At the top of a depth micrometer, this part clamps the thimble to the spindle and forms the driven half of a force-limiting ratchet. Heights are from the thimble's top face.

- Thimble: 6.5 mm hole in that face.
- Spindle: M4 × 0.7 thread from −0.5 to −8.0 mm, in a hole to −10 mm. Clamping torque 0.5 N m.
- Hook wrench: 9.0 mm bore, 1 mm thick, with a pin 1 mm square and 0.9 mm long.
- Knob: 7.0 mm bore, lower edge at 3.8 mm, turns around this part.
- The knob's hardened bush has eight face teeth between 5 and 6.9 mm diameter, 0.35 mm high with 30° ramps. They mesh from 6.5 mm up, slip clockwise at 7.6 N mm and drive anticlockwise.
- Retaining screw: M2.5 × 0.45, 4 mm long, with a 3.4 mm shoulder resting at 6.2 mm.
- The teeth click many times a day for years. 3,000 a year.

Teeth that slip daily need a hard face, while the threads should stay tough. I turn the part from 16MnCr5, mill the teeth, and case-harden with the threads kept soft.

A flange 8.8 mm across and 3.6 mm high overlaps the thimble's 6.5 mm hole and clamps it. Its 1.6 mm radial hole, 2 mm up, takes the wrench's pin. The M4 stud is 6.5 mm long, with a 1.5 mm relief under the flange, and stops well short of the hole's end.

Above the flange a 6.9 mm boss centres the knob with 0.1 mm of play. It ends at 6.5 mm in eight teeth, 0.35 mm high. Their 30° ramps rise clockwise, so the bush climbs them; the upright flanks drive the other way.

Inside the ring of teeth, a 5 mm recess 0.3 mm deep seats the screw's shoulder. The M2.5 thread is 4.7 mm deep, longer than the screw's.

The model, in FreeCAD:

```python
"""Ratchet stem."""

from math import radians, tan
import FreeCAD as App
import Part
from FreeCAD import Vector

WRENCH_D = 1.6
RELIEF = 1.5
STUD_M = 4
STUD_L = 6.5
STUD_NECK_D = 3
RATCHET_D = 8.8
RATCHET_H = 3.6
RATCHET_HOLE_Z = 2
KNOB_BORE = 7
KNOB_PLAY = 0.1
BOSS_D, BOSS_H, RECESS_D, RECESS_DEPTH = KNOB_BORE - KNOB_PLAY, 6.5, 5, 0.3
TEETH, TOOTH_H, TOOTH_ARC, RAMP = 8, 0.35, 13, 30  # arc: from upright flank to the ramp's middle
PIN_M = 2.5
PIN_PITCH = 0.45
PIN_TAP_L, PIN_HOLE_L = 4.7, 5.4

ORIGIN, X, Z = Vector(0, 0, 0), Vector(1, 0, 0), Vector(0, 0, 1)


def section(*points):
    """Half the section of a turned piece, from (diameter, height) points."""
    corners = [Vector(d / 2, 0, z) for d, z in points]
    return Part.Face(Part.makePolygon(corners + corners[:1]))


def drill_point(d, angle=140):
    return d / 2 / tan(radians(angle / 2))


def ratchet_gaps(z):
    """The gaps in a ring of face teeth whose ramps rise clockwise."""
    above_ramp = (
        Part.makeBox(2 * BOSS_D, 2 * BOSS_D, BOSS_D, Vector(-BOSS_D, -BOSS_D, 0))
        .rotated(ORIGIN, X, -RAMP)
        .translated(Vector(0, 0, z + TOOTH_H / 2))
        .rotated(ORIGIN, Z, TOOTH_ARC)
    )
    top = z + 2 * TOOTH_H  # clear of the teeth
    gap = (
        section((PIN_M, z), (RATCHET_D, z), (RATCHET_D, top), (PIN_M, top))
        .revolve(ORIGIN, Z, 360 / TEETH)
        .common(above_ramp)
    )
    return [gap.rotated(ORIGIN, Z, k * 360 / TEETH) for k in range(TEETH)]


floor, core = BOSS_H - RECESS_DEPTH, PIN_M - PIN_PITCH
tooth_top = BOSS_H + TOOTH_H
stem = section(
    (0, -STUD_L), (STUD_NECK_D, -STUD_L), (STUD_M, (STUD_M - STUD_NECK_D) / 2 - STUD_L), (STUD_M, -RELIEF),
    (STUD_NECK_D, -RELIEF), (STUD_NECK_D, 0), (RATCHET_D, 0), (RATCHET_D, RATCHET_H), (BOSS_D, RATCHET_H),
    (BOSS_D, tooth_top), (RECESS_D, tooth_top), (RECESS_D, floor), (PIN_M, floor), (PIN_M, floor - PIN_TAP_L),
    (core, floor - PIN_TAP_L), (core, floor - PIN_HOLE_L), (0, floor - PIN_HOLE_L - drill_point(core)),
).revolve(ORIGIN, Z, 360)
for gap in ratchet_gaps(BOSS_H):
    stem = stem.cut(gap)

# from the bottom of the hole out past the rim
wrench_hole = Part.makeCylinder(
    WRENCH_D / 2, 2 * WRENCH_D, Vector(RATCHET_D / 2 - WRENCH_D, 0, RATCHET_HOLE_Z), X
)

result = stem.cut(wrench_hole)
Part.show(result)
```
